We need a fitting that joins a landing leg to the hull of a 32 kg drone. There are four on each aircraft, so 240 a year.

Take the middle of the hull's pad as datum. The pad is flat, 36 by 72 mm, with four M5 threads at 24 by 54 mm. The leg is an aluminium tube, 28 mm outside and 1 mm thick. It stands square to the pad on its centre, and its end stops 24 mm below. The tube is to be bonded, not drilled.

In a hard landing the foot pushes with 470 N on a line that passes 157 mm from the pad's middle, in the plane of the pad's long side. That is 74 N m at the pad. The fitting is in view, in rain and grit. Screws must be reachable from beside the leg.

The part is a plate, a long sleeve and ribs in one. Printing it in PA12 needs no tool and lets each wall follow the load.

The bore is 28.6 mm, a 0.3 mm bond line round the tube, and runs from 24 to 140 mm below the pad. That gives 116 mm of bonded length. A ledge at its upper end sets the tube's depth.

The plate is 6 mm thick with the four screws outside the sleeve. Across their 54 mm spacing, 74 N m becomes 1.4 kN, shared by two M5 screws. Two 4 mm webs lie in the plane of that moment and run from the plate's ends down to the sleeve, which they meet 65 mm below the pad.

The sleeve's wall is 3 to 4 mm, and thins to 1.2 mm over the last 34 mm. The stiffness then fades toward the mouth and does not end in a hard edge against the thin tube.

The part in build123d (millimetres):

```python
"""Leg socket."""

from build123d import *

PRINT_BOND = 0.3  # bond line where a printed face goes into or round another
LEG_PAD_W, LEG_PAD_L, LEG_PAD_T, LEG_BOLTS = 36, 72, 6, (24, 54)
LEG_D = 28
LEG_WALL = 1
LEG_TOP = 24
SOCKET_L, SOCKET_D = 140, 37
LEAD_IN = 0.5
HIGH = (Align.CENTER, Align.CENTER, Align.MAX)


def leg_bolts():
    return [(sx * LEG_BOLTS[0] / 2, sy * LEG_BOLTS[1] / 2) for sx in (1, -1) for sy in (1, -1)]


bore, wall = LEG_D / 2 + PRINT_BOND, SOCKET_D / 2
with BuildPart() as socket:
    with BuildSketch():
        RectangleRounded(LEG_PAD_W, LEG_PAD_L, 9)
        with Locations(*leg_bolts()):
            Circle(2.75, mode=Mode.SUBTRACT)
    extrude(amount=-LEG_PAD_T)
    with BuildSketch(Plane.XZ):
        with BuildLine():
            neck = Spline((wall, 34 - SOCKET_L), (bore + 1.2, -SOCKET_L), tangents=((0, -1), (-0.05, -1)))
            Polyline(neck @ 1, (bore + LEAD_IN, -SOCKET_L), (bore, LEAD_IN - SOCKET_L), (bore, -LEG_TOP), (0, -LEG_TOP), (0, 0), (wall - 1, 0), (wall - 1, -LEG_PAD_T), neck @ 0)
        make_face()
    revolve(axis=Axis.Z)
    with BuildSketch(Plane.YZ):
        Polygon((LEG_PAD_L / 2 - 2, -1), (2 - LEG_PAD_L / 2, -1), (2 - LEG_PAD_L / 2, -LEG_PAD_T), (-bore - 2, -3 * LEG_TOP), (-bore - 2, 2 - LEG_TOP), (bore + 2, 2 - LEG_TOP),
                (bore + 2, -3 * LEG_TOP), (LEG_PAD_L / 2 - 2, -LEG_PAD_T), align=None)
    extrude(amount=2, both=True)
    Cylinder(LEG_D / 2 - LEG_WALL, LEG_TOP + 1, align=HIGH, mode=Mode.SUBTRACT)

result = socket.part
```
